A double gear is needed for the middle of a small gearbox. It turns freely on a nylon shaft that itself turns four times slower; top speed is 800 rpm. z runs along the shaft toward the wheel.

- Shaft: 5.4 mm at z 9.7, growing 0.021 mm in diameter for each mm of lower z.
- Driven by a 9-tooth pinion, module 0.5, shifted by +0.35, z -0.7 to 3.3, reduction 4 to 1.
- Drives a 27-tooth unshifted gear, z -5.4 to -3.5, reduction 3 to 2.
- Both mates turn on one axis, 11.25 mm away.
- Crown teeth on the pinion's disc pass over the large wheel at z 2.2, 7.3 to 8.2 mm from that axis.
- Thrust faces: a collar at z -5.6 and a case boss at z 1.9, 8 mm across, cut away to a C on the mates' side, where the crown teeth pass.

It carries 0.028 N m at stall, in grease. We use 80,000 a year.

Both reductions share one centre distance. That gives 36 and 18 teeth, since 9 + 36 and 18 + 27 both make 45 and 11.25 mm. The 36-tooth wheel is shifted by -0.35 to balance its mate's +0.35.

Acetal, moulded, runs quietly and wears little on nylon. The 18-tooth end is the more loaded: 0.028 / 0.0045 = 6.2 N on 1.9 mm of face. If one tooth takes it all at its tip, 1.2 mm above a root 0.73 mm thick, that is 6 x 6.2 x 1.2 / (1.9 x 0.73²), about 44 MPa at the root. Acetal yields at about 65 MPa, so the teeth stand a stall.

The bore tapers with the shaft and keeps 0.2 mm of play. That leaves 0.8 mm of wall under the small teeth. A chamfer at the lower mouth eases it onto the shaft.

The gear spans z -5.5 to 1.8, with 0.1 mm of float at each end. The gate is in a 0.5 mm deep dimple at 6 mm radius, outside the case boss. Its torn stub stays below the running face.

The part in build123d (millimetres):

```python
"""Second gear. It idles on the output shaft."""

from math import acos, cos, pi, radians, sin, tan
from build123d import *

ADD = Mode.ADD
CUT = Mode.SUBTRACT
ON_FLOOR = (Align.CENTER, Align.CENTER, Align.MIN)
DRAFT = 0.6
OUTER_DEPTH = 8.7
MODULE = 0.5
PRESSURE = 20
BACKLASH = 0.1
ADDENDUM, DEDENDUM, TIP_LAND = 1.2, 1.45, 0.2  # long teeth stay in mesh when the journals' play opens the centres
SECOND_Z = 36
SECOND_PINION_Z = 18
CROWN_PINION_SHIFT = 0.35
RUN, FLOAT = 0.2, 0.1  # play across a journal, and along it
THRUST_IN, THRUST_OUT = -8.2, 5.1
THIRD_FACE = (-5.4, -3.5)
SECOND_FACE = (-0.3, 1.8)
SECOND_GATE_R = 6
GATE_D, GATE_PIP, GATE_DIMPLE_D, GATE_DIMPLE_H = 0.7, 0.4, 2.4, 0.5
SHAFT_D = 5.4
SHAFT_OUT = 9
FLAT_L = 8
LEAD_IN = 0.3


def pillar(d, z0, z1, at=((0, 0),), mode=ADD, draft=0):
    """Round bosses or holes, d across at z0, narrowing toward z1 by the draft."""
    h = abs(z1 - z0)
    radii = (d / 2, d / 2 - h * tan(radians(draft)))[::1 if z1 > z0 else -1]
    with Locations(*[(x, y, min(z0, z1)) for x, y in at]):
        Cone(*radii, h, align=ON_FLOOR, mode=mode) if draft else Cylinder(d / 2, h, align=ON_FLOOR, mode=mode)


def lead_in(d, z, way, at=((0, 0),)):
    """A 45 degree chamfer at the mouth of bores that run from z in this direction."""
    pillar(d + 2 * LEAD_IN, z, z + way * 2 * LEAD_IN, at, CUT, 45)


def gate_pip(r, z):
    """What a torn pin gate leaves on a gear's web."""
    pillar(GATE_D, z, z + GATE_PIP, [(r, 0)])


def involute(angle):
    return tan(angle) - angle


def half_tooth(teeth, shift, r):
    """Half the angle that a tooth takes up at radius r, in radians."""
    base = MODULE * teeth / 2 * cos(radians(PRESSURE))
    thick = MODULE * (pi / 2 + 2 * shift * tan(radians(PRESSURE))) - BACKLASH / 2
    return thick / (MODULE * teeth) + involute(radians(PRESSURE)) - involute(acos(min(base / r, 1)))


def spur(teeth, shift, z0, z1):
    """Involute teeth from z0 to z1, one on the x axis; they are topped where they would lose their land."""
    pitch_r = MODULE * teeth / 2
    root, tip = pitch_r - MODULE * (DEDENDUM - shift), pitch_r + MODULE * (ADDENDUM + shift)
    while 2 * tip * half_tooth(teeth, shift, tip) < TIP_LAND:
        tip -= 0.01
    start = max(root, pitch_r * cos(radians(PRESSURE)))
    start = root if start - root < 0.1 else start

    def point(k, side, r):
        angle = 2 * pi * k / teeth + side * half_tooth(teeth, shift, r)
        return r * cos(angle), r * sin(angle), z0

    edges = []
    for k in range(teeth):
        for side in (-1, 1):
            edges.append(Edge.make_three_point_arc(*[point(k, side, r) for r in (start, (start + tip) / 2, tip)]))
            if start > root:
                edges.append(Edge.make_line(point(k, side, root), point(k, side, start)))
        edges += [Edge.make_line(point(k, -1, tip), point(k, 1, tip)), Edge.make_line(point(k, 1, root), point(k + 1, -1, root))]
    extrude(Face(Wire(edges)), z1 - z0, dir=(0, 0, 1))


def journal(z):
    """The bore that runs on the output shaft at z; the shaft thickens by its draft toward lower z."""
    return SHAFT_D + RUN + 2 * (OUTER_DEPTH + SHAFT_OUT - FLAT_L - z) * tan(radians(DRAFT))


with BuildPart() as gear:
    spur(SECOND_Z, -CROWN_PINION_SHIFT, *SECOND_FACE)
    spur(SECOND_PINION_Z, 0, THIRD_FACE[0] - 0.2 + FLOAT, SECOND_FACE[0])
    pillar(journal(THRUST_IN), THRUST_IN, THRUST_OUT, mode=CUT, draft=DRAFT)
    lead_in(journal(THIRD_FACE[0]), THIRD_FACE[0] - 0.2 + FLOAT, 1)
    pillar(GATE_DIMPLE_D, SECOND_FACE[1], SECOND_FACE[1] - GATE_DIMPLE_H, [(SECOND_GATE_R, 0)], CUT, 30)
    gate_pip(SECOND_GATE_R, SECOND_FACE[1] - GATE_DIMPLE_H)

result = gear.part
```
